- Stops an M4 bolt from crushing the thin square tube of an aircraft's antenna boom.
- Tube: soft aluminium, 16 mm square outside, 1 mm wall, yield about 170 MPa.
- Datum: the tube's near outer face, which lies on a flat plate. The bolt passes plate and tube at right angles, and its lock nut (7 mm across flats) is on the far side, at 16 mm.
- The near wall has a 4.5 mm hole. The far wall may be opened up to 10 mm, with 0.2 mm of play on the part's diameter.
- Bolt tension: about 2 kN.
- The tube's size varies by a few tenths, and the boom must still sit tight on the plate.
- Two bolts an aircraft, so 20 pieces a year.

A spacer between the two walls would be awkward to put in, and one as long as the tube would leave the walls loose if the tube came out small. So this sleeve enters through the far wall and stands on the inside of the near one. The bolt then clamps only that 1 mm wall against the plate, and the far wall carries nothing, even if the tube is a few tenths off its size.

Its length is 16 - 1 = 15 mm, which brings its end level with the far face, where the nut sits on it. The diameter of 9 mm covers the nut's corners too, which are 8.1 mm across. The 4.5 mm bore clears the bolt.

A sleeve of 8 mm would do in a small tube, but not in one that came out large. There the nut sinks into the far wall's hole, and one of 8.2 mm leaves it only 0.06 mm a side, while the play of bolt and sleeve lets it stray 0.25 + 0.1 = 0.35 mm. It could catch the rim and press on the far wall. The 9 mm sleeve takes a 9.2 mm hole, which gives the nut 0.56 mm a side. The boom's designer is asked for that hole at both bolts.

With 0.3 mm chamfers outside, about 40 mm² of the sleeve bears on the wall: 2,000 / 40 = 50 MPa, which the soft tube stands. Turned from bright 6061 bar and tumbled, it is a quick lathe part and stays light.

The model, in build123d:

```python
"""Boom sleeve. Goes in through the boom's far wall and stands on the near one, which the bolt clamps to the plate.

z = 0 is the end on the near wall's inside, 1 mm in from the tube's near outer face; z points to the nut."""

from build123d import *

M4_HOLE = 4.5
EDGE = 0.3
BOOM = 16
BOOM_WALL = 1
BOOM_SLEEVE_D = 9  # its 9.2 mm hole in the far wall lets the nut sink in freely if the tube is large
BOOM_SLEEVE_L = BOOM - BOOM_WALL
BASE = (Align.CENTER, Align.CENTER, Align.MIN)
d = BOOM_SLEEVE_D
bore = M4_HOLE
length = BOOM_SLEEVE_L

with BuildPart() as spacer:
    Cylinder(d / 2, length, align=BASE)
    chamfer(spacer.edges().filter_by(GeomType.CIRCLE), EDGE)
    Hole(bore / 2)

result = spacer.part
```
